When a pedal robot loses power, this spring must turn its brake crank back to rest through the gear, which takes about 21 N m. It sits round the output flange's 56.5 mm neck, inside a fixed chamber of 108 mm bore and 19 mm height. Its inner end hooks into a 4.5 mm slot in the neck, 15.5 mm high and undercut by 28°, and its outer end into a 6.2 mm slot in the chamber's wall, undercut by 15°. At rest the outer slot's mouth lies about 115° clockwise from the inner's, seen from the gear side. The crank's 67° stroke winds the spring tighter. At mid-stroke the motor can spare only about 31 N m for it. It must last 500,000 full strokes, and 40 are made a year.

The torque has to start above 21 N m yet stay near 30 N m at mid-stroke, so the spring must be soft and well wound up. A flat spiral fills the ring-shaped room best. Strip of 15 × 3.8 mm in 4¼ turns is about 1.1 m long and gives 12.9 N m/rad.

Wound to 24.5 N m at rest, it reaches 39.5 N m after 67°. With the coils bearing on one another I estimate about 22 N m at rest and 30 N m at mid-stroke, so both margins are small and need a test. The bending stress, 6M/bt², is about 1,095 MPa at full stroke, and somewhat more where the coils bear. I estimate a life of a million strokes, also to be tested.

The ends are bent 118° and 105°, past square, so they hook behind the undercut slots and cannot pull out. The model shows the spring wound, as it sits at rest. The strip is coiled 109° more open than that, hardened and phosphated.

The model, in build123d:

```python
"""Brake return spring as it sits at rest, wound 109° tighter than its free shape. Z points toward the gear."""

import math
from types import SimpleNamespace as Sizes
from build123d import *

NIP = 0.3  # a clamping ring stands this far off its face, so that it bears on the bearing
COVER_SCREW_R, CORNER_SCREW = 63, (68, 51)
ROLLER_Z = 10
ROLLER_W = 8
ROLLER_SECTION = 8
GROOVE_DEPTH = 1.15
LOCK_RING_T = 4
RING_SCREWS = 6
RING_Z = ROLLER_Z + ROLLER_W
LOCK_END = RING_Z + LOCK_RING_T
TANG_BEND_R = 6
HOOK_BEND_R = 5.5
SPRING_PLAY, NECK_GAP, CHAMBER_GAP = 0.5, 1, 1  # round the coils
TANG_BEND = 118
HOOK_BEND = 105
TANG_L = 0.5
TANG_SLOT_W = 4.5
HOOK_END_L = 1.5
SPRING_Z = LOCK_END + SPRING_PLAY
SPLINE_LIP_W = 2.5
PILOT_GAP = 0.2
CARRIER_SEAT_T = 7
WEB_T = 3.5
MAIN_BEARING, NOSE_BEARING = (20, 32, 7), (10, 19, 5)  # 6804 and 6800, sealed on both sides
BEARING_LIP_T = 1.5
RETAINER_T = 3
END_TURN = 5
SHAFT_NUT_H = 6
MAGNET_H = 2.5
SENSOR_GAP = 1
ENCODER_ROD_IN = 8
STANDOFF_H = 7
STANDOFF_R = 53.5
FRONT_RIBS = (90, 150, 210, 270)
LID_T = 3.5


def polar(radius, angle):
    return radius * math.cos(math.radians(angle)), radius * math.sin(math.radians(angle))


def ring_of(radius, count, start=0):
    return [polar(radius, start + k * 360 / count) for k in range(count)]


def both_sides(x, y):
    return [(x, y), (x, -y)]


def drive(**given):
    """A drive's sizes, with the levels that follow from them."""
    d = Sizes(**given)
    d.panel = d.end + d.back
    d.panel_inside = d.panel - d.panel_t
    d.cover_screws = d.bosses + both_sides(*CORNER_SCREW)
    d.roller_od = d.roller_d + 2 * ROLLER_SECTION
    d.land_d, d.shoulder_d, d.lock_thread = d.roller_d + 5, d.roller_d + 11, d.roller_d - 2
    d.ring_screws = ring_of(d.roller_od / 2 + 3, RING_SCREWS)

    d.first_coil, d.last_coil = d.neck_d / 2 + NECK_GAP + d.strip_t / 2, d.chamber_d / 2 - CHAMBER_GAP - d.strip_t / 2
    d.coil_step = (d.last_coil - d.first_coil) / d.quarters
    d.coils = [d.first_coil + (k + 0.5) * d.coil_step for k in range(d.quarters)]  # radii of the quarter turns
    d.tang = Pos(d.first_coil - TANG_BEND_R, -d.coil_step / 2) * Rot(0, 0, TANG_BEND - 90) * Pos(-TANG_L, TANG_BEND_R)  # its tip in the crank's frame, X along it
    d.tang_slot = d.tang * Pos(0, (TANG_SLOT_W - d.strip_t) / 2)
    d.hook_turn = d.lean - 90 * d.quarters

    d.flex_z = SPRING_Z + d.strip_w + SPRING_PLAY
    d.pilot_end = d.flex_z + d.flex_boss_t - 0.2
    d.nose_z = d.pilot_end - NOSE_BEARING[2]
    d.gear_end = d.flex_z + d.gear_l
    d.spline_z, d.hub_z = d.gear_end - d.spline_t, d.gear_end - d.hub_l
    d.spline_grip = d.spline_t - d.spline_screw - 0.2
    d.lip_d, d.lip_end = d.gear_d + 2 * SPLINE_LIP_W, d.spline_z + d.lip_h
    d.mouth_z, d.o_ring_z = d.lip_end + PILOT_GAP, d.lip_end + GROOVE_DEPTH
    d.chamber_top, d.spline_screws = d.spline_z - CARRIER_SEAT_T, ring_of(d.spline_circle / 2, 12)
    d.flex_screws = ring_of(d.flex_circle / 2, d.flex_count, round(math.degrees(math.atan2(d.tang_slot.position.Y, d.tang_slot.position.X)), 1) + 180 / d.flex_count)

    d.bulkhead_z = d.gear_end + 1
    d.motor_floor, d.bearing_z = d.bulkhead_z + WEB_T, d.bulkhead_z + RETAINER_T
    d.retainer_face = d.bearing_z + NIP
    d.lip_z = d.bearing_z + MAIN_BEARING[2]
    d.boss_z = d.lip_z + BEARING_LIP_T
    d.stack_z = d.motor_floor + 1 + END_TURN
    d.rim_z = d.stack_z + d.stack
    d.board_z = d.rim_z + STANDOFF_H
    d.magnet_z = d.board_z - SENSOR_GAP - MAGNET_H
    d.thread_z, d.seat_z, d.collar_z, d.shaft_end = d.pilot_end + 0.5, d.hub_z + NIP, d.rim_z + 0.5, d.magnet_z + MAGNET_H
    d.nut_z = d.hub_z - SHAFT_NUT_H
    d.key_z = (d.hub_z + d.bearing_z) / 2
    d.rod_z = d.nose_z - 1 - ENCODER_ROD_IN
    d.rod_l = d.magnet_z - 0.5 - d.rod_z
    return d


STANDOFFS = [polar(STANDOFF_R, a) for a in FRONT_RIBS]
LOBES = ring_of(61.3, 6, 299)  # of the brake's spring chamber, between the housing's bosses: five for screws, the last for the spring's hook
BRAKE = drive(
    x=282, cover=32, end=92, back=LID_T, crank_gap=4, lean=-24.5, seal_d=80, bosses=ring_of(COVER_SCREW_R, 6, 30), cover_thread=13.5,
    stops=[polar(52, 201)], stop_d=7, levers=(20, 80), hook_z=41, block_l=100, tip=162, slots=(57, 108),
    panel_t=LID_T, roller_d=60, stack=15, ribs=STANDOFFS, stop_in=12, stop_thread=7.1, dowel=(25, 0), gear_block=(57, 31.5),
    cover_floor=6, cover_core=58, cover_ribs=ring_of(COVER_SCREW_R, 6, 30)[1:] + LOBES[:2] + LOBES[3:], cover_rib=12, cover_blocks=[(25, 26.5), (57, -38)],
    carrier_bore=92, carrier_screws=LOBES[:-1],
    strip_w=15, strip_t=3.8, quarters=17, neck_d=56.5, chamber_d=108, preload=24.5,  # return spring: wound to 24.5 N m, it gives 22 at rest and 39 at full stroke
    gear_d=110, gear_l=22, spline_t=9, spline_circle=100, spline_screw=4, cup_d=82, hub_l=11, lip_h=3.5,  # flat strain wave set size 32
    flex_boss_d=52, flex_boss_t=3, flex_bore=32, flex_circle=42, flex_count=12, flex_screw=5, flex_thread=10.5)
d = BRAKE

with BuildPart() as spring:
    with BuildLine() as path:
        strip = PolarLine(d.tang.position, TANG_L, TANG_BEND - 90)
        for radius, angle in [(TANG_BEND_R, -TANG_BEND), *[(coil, -90) for coil in d.coils], (HOOK_BEND_R, HOOK_BEND)]:
            strip = JernArc(strip @ 1, strip % 1, radius, angle)
        Line(strip @ 1, strip @ 1 + HOOK_END_L * (strip % 1))
    with BuildSketch(Plane(d.tang * Plane.YZ.location)):
        Rectangle(d.strip_t, d.strip_w, align=(Align.CENTER, Align.MIN))
    sweep(path=path.wire())

result = spring.part
```
